Two gripper fingers are turned by this one rack, which stands on an air piston and passes 172 N to a pinion on each side. Heights are from the piston's top face at its lowest position: the pinions (19 teeth, module 0.8, 20 degrees) have their axes 12 mm either side at 29 mm, a 12 mm guide hole runs from 13.8 to 44.6 mm, the piston travels 12.4 mm, and 0.45 mm up a tooth of each pinion points straight at the rack. Below, it fits an 8 mm socket 4.3 mm deep, sealed by a 6 x 1 O-ring and pulled down by an M4 screw that enters it by 7 mm; it must clamp a bumper's 1.2 mm lip, which has a 10.3 mm hole, and let air along the guide, for 1,500 grippers a year.

The guide is round, so the rack is turned from C45 to 11.93 mm, with its teeth then cut, induction hardened and ground.

Flats 5.2 mm from the axis form the tooth tips and run the whole length, which also gives the air its way past the guide. Nine tooth spaces a side are placed so that one stands level with the pinion axes at 0.45 mm of travel. Between the roots 6.8 mm of core remains. The rack stands 31 mm above the piston and at full travel stops 1.2 mm short of the guide's end.

At the foot, a 10 mm neck 1 mm high seats on the piston, and the step above it squeezes the bumper's lip by 0.2 mm. The 7.95 mm spigot has a 6.4 mm groove, which squeezes the O-ring 20 per cent, and an M4 thread 9 mm deep.

The model, in OpenSCAD:

```openscad
// Rack.

$fn = 96;
eps = 0.01;

PITCH = 0.7;  // ISO metric coarse, M4
SINK = 4.6;  // countersink at the thread's mouth
LEAD = 0.3;
SHAFT_X = 12;
SHAFT_Z = 51;
MODULE = 0.8;
TEETH = 19;
PRESSURE_ANGLE = 20;
BACKLASH = 0.04;
PITCH_R = MODULE * TEETH / 2;
TOOTH_PITCH = PI * MODULE;
LEAN = 3.4;
GASKET_GROOVE = [6.4, -2.6, 1.3];  // floor diameter, start, width
PISTON_Z = 11;
PISTON_L = 11;
SOCKET_D = 8;
BOLT_M = 4;
RACK_D = 11.93;
RACK_L = 31;
SPIGOT_D = 7.95;
SPIGOT_L = 4;
RACK_THREAD = 9;
RACK_DRILLED = 11.5;
RACK_GAPS = 9;
NECK_D = 10;
NECK_L = 1;
RACK_Z = PISTON_Z + PISTON_L;
RACK_PITCH_X = SHAFT_X - PITCH_R;
RACK_FLAT_X = RACK_PITCH_X + MODULE;
RACK_TOP_GAP = SHAFT_Z - RACK_Z - LEAN * PI / 180 * PITCH_R + TOOTH_PITCH;

r = RACK_D / 2;
spigot = SPIGOT_D / 2;
slope = tan(PRESSURE_ANGLE);
half_gap = TOOTH_PITCH / 4 + BACKLASH / 2;
root = -1.25 * MODULE;
top = 1.5 * MODULE;

// A countersunk tapped hole, going up from its mouth at the origin.
module tapped(size, thread, drilled) {
    translate([0, 0, -eps]) {
        cylinder(h = SINK / 2 + eps, r1 = SINK / 2 + eps, r2 = 0);
        cylinder(h = thread + eps, d = size);
        cylinder(h = drilled + eps, d = size - PITCH);
    }
}

// A ring groove from its floor out to mouth_d.
module ring_groove(groove, mouth_d) {
    rotate_extrude()
        translate([groove[0] / 2, groove[1]])
            square([(mouth_d - groove[0]) / 2, groove[2]]);
}

module body() {
    rotate_extrude()
        polygon([
            [0, -SPIGOT_L], [spigot - LEAD, -SPIGOT_L], [spigot, LEAD - SPIGOT_L],
            [spigot, 0], [NECK_D / 2, 0], [NECK_D / 2, NECK_L], [r, NECK_L],
            [r, RACK_L - LEAD], [r - LEAD, RACK_L], [0, RACK_L]
        ]);
}

// The flat and the tooth gaps of one side, as (x, z).
module teeth_section() {
    translate([RACK_FLAT_X, 0])
        square([MODULE, RACK_L + eps]);
    for (k = [0 : RACK_GAPS - 1])
        translate([RACK_PITCH_X, RACK_TOP_GAP - k * TOOTH_PITCH])
            polygon([
                [root, -half_gap - root * slope], [top, -half_gap - top * slope],
                [top, half_gap + top * slope], [root, half_gap + root * slope]
            ]);
}

difference() {
    body();
    ring_groove(GASKET_GROOVE, SOCKET_D);
    translate([0, 0, -SPIGOT_L])
        tapped(BOLT_M, RACK_THREAD, RACK_DRILLED);
    // The flats form the tooth tips and let air past the guide into the gear space
    rotate([90, 0, 0])
        linear_extrude(height = 2 * RACK_D, center = true) {
            teeth_section();
            mirror([1, 0]) teeth_section();
        }
}
```
